When a dryer timer starts the drum motor, a moving contact is pushed outward against this sprung one, whose bending provides the contact force. Current 15 A. Coordinates in mm from the cam's axis at the back of the case.

- Terminal face at x −30.6, y 26.5, with two 2 mm rivets at z 14.5 and 22.
- Contact rivet, 6 mm head, 3 mm shank, centred at (−4.6, 26.9, 18.6) when at rest, facing the cam, square to a line at 119° from x.
- At rest it must lean on a post, 3 diameter, at (−5.5, 24.5), whose top is at z 13.3.
- The moving contact lifts it 0.8 outward; about 1 N is wanted then.
- The moving wing lies inside it, from (−30.4, 9.7) to beyond (−3.3, 24.7).
- Cover plate, earthed, at z 30.5: keep 2.5 away.
- The cam wheel, 27 in radius, turns over the leaf with its underside at z 23.9: stay 0.8 below it.
- 300,000 a year.

Force, current and a fixed resting place settle this shape. It is stamped from 0.4 mm C50500 bronze in spring temper, 9 mm wide, and about 27 mm long from root to contact. As a simple cantilever its rate is 3 x 117,000 x 0.048 / 27³ = 0.86 N/mm. The die bends it one degree past the post, worth 0.5 mm, so a further 0.8 mm of lift gives about 1.1 N.

The web is riveted to the terminal. From there the leaf turns inward, runs straight, and bends again by about 29 degrees, so that at rest its end lies parallel to the closed wing. The 0.8 mm of lift tilts the end by about 1.5 x 0.8 / 27 = 0.044 rad, or 2.5 degrees, which the contacts' domed faces take up.

The post ends below the leaf's main width, out of the moving contact's way. A foot 7.5 mm long therefore reaches down 2 mm from the leaf's lower edge and leans against its side. The web's top is 4.5 mm below the earthed plate.

The model, in FreeCAD:

```python
"""Drum leaf, in its own frame: the origin is at the brief's (-30.6, 26.5, 7), and x, y and z run along the brief's y, z and x."""

from math import acos, atan2, cos, degrees, radians, sin, tan
import FreeCAD as App
import Part
from FreeCAD import Vector

CASE_H = 30.5
END_PLAY = 0.5
BUSH_FLANGE_T = 0.8
FLANGE_T = 1.8
FLANGE_Z = CASE_H - BUSH_FLANGE_T - END_PLAY - FLANGE_T
WAVE_H = 1.1
SHIM_T = 0.2
CLUTCH_SEAT = 0.5
CLUTCH_Z = FLANGE_Z - WAVE_H - 2 * SHIM_T
WEB = 1.5
WHEEL_Z = CLUTCH_Z - CLUTCH_SEAT - WEB
TRACK_R = 20
TAB_T = 0.8
TAB_X = 31
TAB_PITCH = 21.3
B_Y = 5.2
EDGE_R = 0.4
SLOT_PLAY = 0.1
RIVET_D = 2
RIVET_HEIGHTS = (7.5, 15)
RIVET_EDGE = 3
BLADE_T, BEND_R, ROOT, WING_GAP = 0.4, 1, 4.5, 0.8
FOOT_L, FOOT_H, LEAF_LIFT = 7.5, 2, 0.8  # a leaf's foot rests on its post until the wing lifts it off
SEAT = 7  # height of the case's back where the terminal comes out

# A silver contact rivet, and the wing that suits it
CONTACT_D, CONTACT_H, SHANK_D = 6, 1.5, 3
WING_W = 9
NOSE = 3  # depth of the follower
REACH = 9  # from the follower to the contact


def polar(length, angle):
    return Vector(length * cos(radians(angle)), length * sin(radians(angle)), 0)


# Seen from above, with the shaft at the origin
root = Vector(-TAB_X + (TAB_T + BLADE_T) / 2, B_Y + ROOT, 0)
leaf_root = Vector(root.x, B_Y + TAB_PITCH - ROOT, 0)
tangent = TRACK_R + NOSE + BLADE_T / 2  # distance of the closed wing from the shaft
way = degrees(atan2(root.y, root.x)) - degrees(acos(tangent / root.Length))  # from the shaft to the follower
turn = way - 90  # of the leaf's last leg
mate = polar(tangent + BLADE_T + 2 * CONTACT_H - LEAF_LIFT, way) + polar(REACH, turn)
last_leg = (mate.y - leaf_root.y) / sin(radians(turn))
elbow = mate - polar(last_leg, turn)

# The leaf's own frame: its web lies on XY, and its legs rise along Z
level = WHEEL_Z - WING_GAP - WING_W / 2 - SEAT
low, high = level - WING_W / 2, level + WING_W / 2
axis_x = BEND_R + BLADE_T / 2 - ROOT  # both bends wrap round axes at this x
setback = (BEND_R + BLADE_T / 2) * tan(radians(turn / 2))
first_z = BLADE_T + BEND_R
second_z = elbow.x - root.x + BLADE_T / 2 - setback


def blade(points, z):
    """A flat piece of the blade with this outline, from height z up."""
    outline = Part.makePolygon([Vector(x, y, z) for x, y in points + points[:1]])
    return Part.Face(outline).extrude(Vector(0, 0, BLADE_T))


def corners(piece, x):
    """The edges along Z at this x."""
    return [
        edge for edge in piece.Edges
        if abs(edge.tangentAt(edge.FirstParameter).z) > 0.99 and abs(edge.CenterOfMass.x - x) < 0.01
    ]


def bend(face, z, angle):
    """A bend that carries on from an end face, round the axis at height z."""
    return face.revolve(Vector(axis_x, 0, z), Vector(0, 1, 0), angle)


# The web that is riveted to the terminal, up to the first bend
bottom, top = RIVET_HEIGHTS[0] - RIVET_EDGE, RIVET_HEIGHTS[1] + RIVET_EDGE + 1
web = blade([
    (RIVET_EDGE, bottom), (RIVET_EDGE, top), (-RIVET_EDGE, top), (-RIVET_EDGE, high),
    (-ROOT, high), (-ROOT, low), (-RIVET_EDGE, low), (-RIVET_EDGE, bottom),
], 0)
web = web.makeFillet(EDGE_R, corners(web, RIVET_EDGE) + corners(web, -RIVET_EDGE))
web = web.common(Part.makeBox(-2 * axis_x, 100, 10, Vector(axis_x, -50, -5)))
for up in RIVET_HEIGHTS:
    web = web.cut(Part.makeCylinder((RIVET_D + SLOT_PLAY) / 2, 3 * BLADE_T, Vector(0, up, -BLADE_T)))
web_end = min(web.Faces, key=lambda face: face.CenterOfMass.x)

# The straight leg between the bends
leg = Part.makeBox(BLADE_T, WING_W, second_z - first_z, Vector(-ROOT - BLADE_T / 2, low, first_z))
leg_end = max(leg.Faces, key=lambda face: face.CenterOfMass.z)

# The last leg, with the contact's hole and the foot, drawn flat and counted from the contact
tip = CONTACT_D / 2 + 0.5
heel = tip - FOOT_L
start = setback - last_leg
end = blade([
    (start, low), (heel, low), (heel, low - FOOT_H), (tip, low - FOOT_H),
    (tip, high), (start, high),
], -BLADE_T / 2)
end = end.makeFillet(1, corners(end, tip))
end = end.makeFillet(EDGE_R, corners(end, heel))
end = end.cut(Part.makeCylinder((SHANK_D + SLOT_PLAY) / 2, 3 * BLADE_T, Vector(0, level, -1.5 * BLADE_T)))
end.Placement = App.Placement(
    Vector(mate.y - B_Y - TAB_PITCH, 0, mate.x - root.x + BLADE_T / 2),
    App.Rotation(Vector(0, 1, 0), turn - 90),
)

result = web.multiFuse([
    bend(web_end, first_z, 90),
    leg,
    bend(leg_end, second_z, turn),
    end,
]).removeSplitter()
Part.show(result)
```
